- Guides a roller round one corner of a pick-and-place path; slides 20 mm sideways to set the stroke. 300 a year.
- Datum: bend centre, mounting face. Outboard and up are positive.
- Roller centre path: inboard along +45 up, quarter bend of 45 mm radius, down to -25.
- Roller: 16 mm diameter, 7.1 to 14.9 from the face; its 13 mm pin head starts at 5.5. Load 70 N in the run, 90 N in the leg.
- A fixed centre cam, 11 thick, continues the run. Its end lies from +3 to -17 as this piece moves; the roller must never lose its flank.
- Key strip: 9.97 wide, 2 high, at +41.5.
- M5 slot nuts at +66 and -35 up.
- M4 adjuster, 24 long, from outboard: +10 up, 3.5 out.
- Stop bracket on the outboard edge, 9 out: M5 at -29 and -5, 4 mm dowels at -36.5 and -12.5.
- Lever passes 17 out; carriage passes at -44.

A roller reversing for years wears a soft flank, so the cam is 16MnCr5: milled, cased and ground. Overall it is 100 mm wide and 16 mm thick, 1 mm clear of the lever.

To keep a flank while the gap to the centre cam opens, two tongues reach 20 mm inboard over it. They are 4.8 mm thick with 0.2 mm of air beneath. The roller lies partly on them and partly on the centre cam, and their tips end in ramps. The lower tongue is 10 mm high: 70 N x 23 mm / 79 mm³ = 20 MPa.

The leg is ground to 16.03 mm because it places the tool. The run has 16.1 mm, for steps between the cams. We can't grind the bend, so it is milled to 16.25 mm to allow for quench movement, and 3 mm ramps lead out of it.

The track floor is at 4.5 mm, 1 mm below the pin head. The leg runs 2 mm past the path's end, so the roller never strikes it.

The part in FreeCAD (millimetres):

```python
"""Right cam."""

import FreeCAD as App
import Part
from FreeCAD import Vector

PITCH = {2: 0.4, 3: 0.5, 4: 0.7, 5: 0.8, 6: 1}
TAP_DRILL = {3: 2.5, 4: 3.3, 5: 4.2, 6: 5}
CLEARANCE = {2: 2.2, 3: 3.4, 4: 4.5, 5: 5.5, 6: 6.6}
COUNTERBORE = {2: 4.2, 3: 6.2, 4: 8, 5: 9.5, 6: 11.5}
DOWEL_L = 12
DOWEL_TIGHT = 3.98
LEAD_IN = 0.4
HEIGHT = 180
BASE_T = 22
UPPER_SLOT_UP = 146
LOWER_SLOT_UP = 45
STRIP_UP = 121.5
STRIP_W = 10
Z_STROKE = 70
BEND_R = 45
RUN_UP = 125
OVERRUN = 2
BEND_UP = RUN_UP - BEND_R
CAM_T = 16
CAM_TOP = 73
CAM_EDGE = 80
TONGUE_L = 20
CENTRE_T = 11
CAM_BOTTOM = -42
CAM_INNER_R = 27
TONGUE_GAP = 0.2
TRACK_FLOOR, KEYWAY_DEPTH = 4.5, 2.2
RUN_W, LEG_W = 16.1, 16.03  # the top run has room for the step between three cams; the legs place the tool, and fit the roller closely
LAP, LAP_TOP, RAMP_L, RAMP = 3, 58, 1.5, 0.2  # the centre piece still laps the tongues at the widest stroke, and their flanks end in ramps
BEND_W, EASE_L = 16.25, 3  # the bends can't be ground, so their flanks stand back by what the quench may move them, and ramps join them to the ground straights
TRACK_END = BEND_R - Z_STROKE - OVERRUN
CAM_SCREWS = [(37, UPPER_SLOT_UP - BEND_UP), (59, LOWER_SLOT_UP - BEND_UP)]
CAM_SINK = 6
DOWEL_HOLE_DEPTH = DOWEL_L / 2
ADJUSTER_UP, ADJUSTER_OUT = HEIGHT / 2, 25.5
ADJUSTER_TAP = 24.5
BRACKET_OUT = 31
BRACKET_UP = 51
BRACKET_TAP = 9
BRACKET_SCREWS, BRACKET_DOWELS = (0, 24), (-7.5, 16.5)
HANDS = (-1, 1)
DOWN = Vector(0, 0, -1)
INWARD = Vector(-1, 0, 0)
ORIGIN = Vector(0, 0, 0)
UP = Vector(0, 0, 1)


def drilled(d, depth, start, way):
    """A hole going from the start point into the part."""
    return [Part.makeCylinder(d / 2, depth, start, way)]


def tapped(size, depth, start, way):
    """A blind thread, drilled three pitches deeper."""
    return (drilled(size, depth, start, way)
            + drilled(TAP_DRILL[size], depth + 3 * PITCH[size], start, way))


def counterbored(size, sink, depth, start, way):
    return (drilled(COUNTERBORE[size], sink, start, way)
            + drilled(CLEARANCE[size], depth, start, way))


def polyline(*points):
    return Part.makePolygon([Vector(x, y, 0) for x, y in points]).Edges


def face(edges):
    return Part.Face(Part.Wire(Part.sortEdges(edges)[0]))


def mouth(part, track, z):
    """The edges that the track leaves in the face at that height."""
    return [e for e in part.Edges
            if all(abs(v.Z - z) < 1e-5 and track.isInside(v.Point, 1e-4, True) for v in e.Vertexes)]


def cam_outline():
    edges = polyline((0, CAM_INNER_R), (-TONGUE_L, CAM_INNER_R), (-TONGUE_L, CAM_TOP), (CAM_EDGE, CAM_TOP),
                     (CAM_EDGE, CAM_BOTTOM), (CAM_INNER_R, CAM_BOTTOM), (CAM_INNER_R, 0))
    edges.append(Part.makeCircle(CAM_INNER_R, ORIGIN, UP, 0, 90))
    return face(edges)


def cam_step():
    """What is cut away behind the tongues, for the centre piece."""
    return face(polyline((-TONGUE_L, 0), (LAP, 0), (LAP, LAP_TOP), (0, CAM_TOP), (-TONGUE_L, CAM_TOP),
                         (-TONGUE_L, 0)))


def cam_track():
    """Top run, bend and leg."""
    edges = polyline(*[(-TONGUE_L, BEND_R + side * (RUN_W / 2 + RAMP)) for side in HANDS])
    for side in HANDS:
        run, bend, leg = (BEND_R + side * width / 2 for width in (RUN_W, BEND_W, LEG_W))
        edges += polyline((-TONGUE_L, run + side * RAMP), (RAMP_L - TONGUE_L, run), (-EASE_L, run), (0, bend))
        edges.append(Part.makeCircle(bend, ORIGIN, UP, 0, 90))
        edges += polyline((bend, 0), (leg, -EASE_L), (leg, TRACK_END))
    edges.append(Part.makeCircle(LEG_W / 2, Vector(BEND_R, TRACK_END, 0), UP, 180, 360))
    return face(edges)


part = cam_outline().extrude(Vector(0, 0, CAM_T))
track = cam_track().translated(Vector(0, 0, TRACK_FLOOR)).extrude(Vector(0, 0, CAM_T))
part = part.cut(track).removeSplitter()
part = part.makeChamfer(LEAD_IN, mouth(part, track, CAM_T))
part = part.cut(cam_step().extrude(Vector(0, 0, CENTRE_T + TONGUE_GAP)))
part = part.cut(Part.makeBox(CAM_EDGE, STRIP_W, KEYWAY_DEPTH, Vector(0, STRIP_UP - BEND_UP - STRIP_W / 2, 0)))

holes = []
for x, y in CAM_SCREWS:
    holes += counterbored(5, CAM_SINK, CAM_T, Vector(x, y, CAM_T), DOWN)
holes += tapped(4, ADJUSTER_TAP, Vector(CAM_EDGE, ADJUSTER_UP - BEND_UP, ADJUSTER_OUT - BASE_T), INWARD)
bracket = Vector(CAM_EDGE, BRACKET_UP - BEND_UP, BRACKET_OUT - BASE_T)
for up in BRACKET_DOWELS:
    holes += drilled(DOWEL_TIGHT, DOWEL_HOLE_DEPTH, bracket + Vector(0, up, 0), INWARD)
for up in BRACKET_SCREWS:
    holes += tapped(5, BRACKET_TAP, bracket + Vector(0, up, 0), INWARD)
for hole in holes:
    part = part.cut(hole)

result = part.removeSplitter()
Part.show(result)
```
